We need the part that closes the underside of a robot's upper roller deck. It is also the visible ceiling of the tote bay below.

Datum: the deck's centre, with z = 0 at the underside of its two side rails. The rails' inward flanges cover x = 212.5 to 244.5 on each side, over y = ±387. They have M4 nuts at x = ±225, y = ±110, ±340 and ±369.

At y = ±322 two tote stops stand on it. Each has a lifting actuator with M4 threads at x = ±22, and two guide sleeves with M6 threads at x = ±120. When a tote hits a stop, each sleeve's foot pushes 730 N along y. The actuator pushes down with up to 80 N.

Side panels have their inner faces at y = ±387.5. Totes pass below z = -53. Make 120 a year.

The stops' hard push lies in the plane of the sheet, where thin steel is strong. In 1.5 mm DC01 an M6 screw bears with 730 / (6 × 1.5) = 81 MPa. Laser cutting and two bends make it, and a grey coat finishes the ceiling.

The flat part is 488 wide and lies under both rail flanges, held by M4 screws from below.

Between the rails the open ends would be limp, so the sheet turns up there into lips that reach 20 above its top. The lips stand at y = ±386, 1.5 behind the side panels. They end 5 short of the rail flanges, so they do not foul them.

Plain holes of 4.5 and 6.6 let the actuators and sleeves be screwed on from below, where the bay gives free access.

The model, in CadQuery:

```python
"""Deck pan. Its top is on z = 0. The upper deck's pan is the ceiling of the lower bay."""

import cadquery as cq

CLEAR = {3: 3.4, 4: 4.5, 5: 5.5, 6: 6.6, 8: 9}  # clearance holes
SKIN_T = 1.5
SKIN_R = 1.5
BAY_X = 242
DECK_RAIL_T = 2.5
RAIL_X = BAY_X + DECK_RAIL_T
DECK_HALF = 387
DECK_FLANGE = 32
DECK_SCREW_X = 225
PAN_SCREW_Y, FASCIA_SCREW_Y, PAN_LIP = (-340, -110, 110, 340), 369, 20
STOP_Y = 322
ROD_X = 120
ACTUATOR_HOLES = 44
SIDES = (-1, 1)


def corners(length, width):
    return [(a * length / 2, b * width / 2) for a in SIDES for b in SIDES]


UNDER_STOPS = {4: corners(ACTUATOR_HOLES, 2 * STOP_Y), 6: corners(2 * ROD_X, 2 * STOP_Y)}  # screws of actuators and sleeves

half, t, lip = DECK_HALF - 1, SKIN_T, RAIL_X - DECK_FLANGE - 5

inside = (
    cq.Workplane("XY")
    .box(2 * lip, 2 * (half - t), PAN_LIP, centered=(True, True, False))
    .edges("|X and <Z")
    .fillet(SKIN_R)
)
plate = (
    cq.Workplane("XY", origin=(0, 0, -t))
    .box(2 * RAIL_X - 1, 2 * (half - t - SKIN_R - 3), t, centered=(True, True, False))
    .edges("|Z")
    .fillet(3)
)
pan = (
    cq.Workplane("XY", origin=(0, 0, -t))
    .box(2 * lip, 2 * half, PAN_LIP + t, centered=(True, True, False))
    .edges("|X and <Z")
    .fillet(SKIN_R + t)
    .cut(inside)
    .union(plate)
)

deck_screws = [(s * DECK_SCREW_X, y) for s in SIDES for y in (*PAN_SCREW_Y, -FASCIA_SCREW_Y, FASCIA_SCREW_Y)]
pan = pan.copyWorkplane(cq.Workplane("XY")).pushPoints(deck_screws).hole(CLEAR[4])
for d, points in UNDER_STOPS.items():
    pan = pan.copyWorkplane(cq.Workplane("XY")).pushPoints(points).hole(CLEAR[d])

result = pan
```
